This part closes the tail of a drone's body round its pusher motor, and must bring outside air to the motor and its speed controller. Measured from the rear face of the motor mount, on the motor's axis: the mount has four M3 threads, 4 mm deep, on an 86 mm circle at top, bottom and both sides; the body's skin ends in the same plane, 192 mm wide, with its belly 98 mm below the axis; the wing's underside passes 69 mm above; the motor is 56 mm across and 72 mm long; the controller, 68 wide and 30 high, is centred 68 mm below and reaches 12 mm back; and the propeller's blades sweep from about 70 mm back. It carries only air loads, comes off for service, and 40 are needed a year.

The shape is a hollow closing body with an air scoop under it, and 40 a year don't pay for a mould, so it is sintered from PA12. Outside the scoop the wall is 1 mm, and 1.5 mm at the rear end, which lies 58 mm back and so clears the blades.

A scoop 56 mm wide starts 11 mm below the belly. Its floor rises 33 mm over a length of 34 mm, where it runs into the cowl's own belly, and this turns the air up past the controller and on to the motor. The air leaves through a 72 mm mouth, an 8 mm ring round the motor.

Four 9 mm posts stand on the mount. The screw heads sit 6.6 mm from it, so an M3 x 10 has 3.4 mm of thread. The rim stays 0.4 mm off the body's skin, so the posts take the clamping and the thin edge takes none. The top is cut flat 67 mm above the axis, under the wing.

The part in CadQuery (millimetres):

```python
"""Cowl, in the aircraft's frame: y points aft and z up. The mount's rear face lies at y = 204, and the motor's axis at x = 0, z = 328."""

import math
import cadquery as cq

SEAM = 0.4  # gap round a cover that comes off
WALL = 1.0
COVER_WALL = 1.2
THICK_WALL = 1.5
CLEAR = {2.2: 2.5, 3: 3.4, 4: 4.5, 5: 5.5, 6: 6.6}
POD = ((-575, 8, 263, 277, 270, 2, 2), (-571, 24, 251, 290, 269, 2, 2.2), (-560, 42, 239, 303, 266, 2, 2.6), (-548, 54, 232, 314, 264, 2.1, 3),
       (-500, 80, 224, 366, 274, 2.3, 3.8), (-440, 99, 221, 408, 288, 2.3, 4.8), (-360, 112, 219, 438, 302, 2.2, 5.7),
       (-290, 116, 218, 447, 308, 2.15, 6), (-125, 116, 218, 447, 308, 2.15, 6), (-60, 116, 218, 444, 308, 2.4, 6), (60, 113, 218, 424, 308, 3, 6),
       (160, 106, 218, 420, 308, 3, 5.5), (204, 96, 230, 416, 314, 3, 4), (230, 84, 246, 402, 320, 2.6, 3), (250, 68, 263, 390, 325, 2.2, 2.3),
       (262, 52, 276, 380, 328, 2, 2))
DRAFT = 3  # degrees by which keel and crown lean to each side, to match the body's formed skin
COWL_Y = 204
SCOOP, SCOOP_ROWS = (56, 40, 10), ((0, 219), (16, 223), (42, 266))  # section; distance from the cowl's seam and height of the floor
WING_Z = 400
PUSHER_Z = 328
MOUNT_PCD = 86
COWL_SEAT = 6.6
COWL_MOUTH = 72
FAR = 1200  # beyond any piece


def row_at(rows, y):
    """The row at y, on curves through the given rows that never overshoot them."""
    k = min(max(sum(r[0] <= y for r in rows) - 1, 0), len(rows) - 2)
    rate = lambda i: [(v - u) / (rows[i + 1][0] - rows[i][0]) for u, v in zip(rows[i], rows[i + 1])]
    slope = lambda i: [2 * p * q / (p + q) if p * q > 0 else 0 for p, q in zip(rate(max(i - 1, 0)), rate(min(i, len(rows) - 2)))]
    h = rows[k + 1][0] - rows[k][0]
    t = (y - rows[k][0]) / h
    return [(1 + 2 * t) * (1 - t) ** 2 * a + t * (1 - t) ** 2 * h * p + t * t * (3 - 2 * t) * b + t * t * (t - 1) * h * q
            for a, b, p, q in zip(rows[k], rows[k + 1], slope(k), slope(k + 1))]


def section_at(rows, y):
    """The row at y, with the lean of keel and crown that gives the draft where they slope."""
    row, ahead = row_at(rows, y), row_at(rows, y + 0.01)
    return *row[1:], *[math.tan(math.radians(DRAFT)) * (2 - 1 / math.hypot(1, (ahead[i] - row[i]) / 0.01)) for i in (2, 3)]


def hull_point(rows, y, angle):
    """On the left side, from the keel (angle 0) to the crown (180)."""
    half, keel, crown, mid, above, below, keel_lean, crown_lean = section_at(rows, y)
    out, up = math.sin(math.radians(angle)), -math.cos(math.radians(angle))
    full, high, lean = (above, crown - mid, crown_lean) if up > 0 else (below, mid - keel, keel_lean)
    r = (abs(out) ** full + abs(up) ** full) ** (-1 / full)
    return cq.Vector(half * r * out, y, mid + r * up * (high - lean * half * r * out))


def hull_normal(rows, y, angle):
    point = hull_point(rows, y, angle)
    return (hull_point(rows, y + 0.02, angle) - point).cross(hull_point(rows, y, angle + 0.02) - point).normalized()


def under_hull(rows, y, angle, wall):
    """The point a wall's thickness inside, in the same section."""
    point, n = hull_point(rows, y, angle), hull_normal(rows, y, angle)
    inside = point - cq.Vector(n.x, 0, n.z) * (wall / (1 - n.y ** 2))
    return inside if 0 < angle < 180 else cq.Vector(0, y, inside.z)


def hull(rows, y0, y1, wall=0):
    """The solid from y0 to y1, or the room inside a wall: one fair flank through the sections, its mirror image and two ends."""
    steps = max(round((y1 - y0) / 8), 12)
    sections = [[under_hull(rows, y0 + (y1 - y0) * k / steps, angle, wall) for angle in range(0, 181, 5)] for k in range(steps + 1)]
    flank = cq.Face.makeSplineApprox(sections, tol=0.04, minDeg=3, maxDeg=3)
    end_edges = sorted(flank.Edges(), key=lambda e: e.Center().x)[2:]
    ends = [cq.Face.makeFromWires(cq.Wire.assembleEdges([edge, edge.mirror("YZ")])) for edge in end_edges]
    shell = cq.Shell.makeShell([flank, flank.mirror("YZ"), *ends])
    return cq.Workplane(obj=cq.Solid.makeSolid(shell))


def scoop(wall):
    """Leads air from under the belly past the cruise controller's fins and over the motor."""
    section = cq.Sketch().rect(SCOOP[0] - 2 * wall, SCOOP[1] - 4 * wall).vertices().fillet(SCOOP[2]).reset()
    return (
        cq.Workplane("XZ", origin=(0, COWL_Y + SEAM, 0))
        .placeSketch(*[section.moved(cq.Location(cq.Vector(0, floor + SCOOP[1] / 2, -y))) for y, floor in SCOOP_ROWS])
        .loft(ruled=True)
    )


axis = cq.Workplane("ZX", origin=(0, COWL_Y, PUSHER_Z))
depth = POD[-1][0] - COWL_Y


def posts(d, z0, z1):
    """Cylinders on the mount's four screws, from z0 to z1 aft of the mount."""
    return axis.workplane(offset=z0).polarArray(MOUNT_PCD / 2, 0, 360, 4).circle(d / 2).extrude(z1 - z0)


cowl = (
    hull(POD, COWL_Y + SEAM, POD[-1][0])
    .union(scoop(0))
    .cut(hull(POD, COWL_Y, POD[-1][0] - THICK_WALL, WALL))
    .cut(scoop(COVER_WALL))
    .cut(cq.Workplane("XY", origin=(0, 0, WING_Z - 5)).rect(2 * FAR, 2 * FAR).extrude(FAR))
    .union(posts(9, 0, depth - 1))
    .cut(posts(CLEAR[3], 0, depth))
    .cut(posts(6.5, COWL_SEAT, depth + 1))
    .cut(axis.circle(COWL_MOUTH / 2).extrude(depth + 1))
)

result = cowl
```
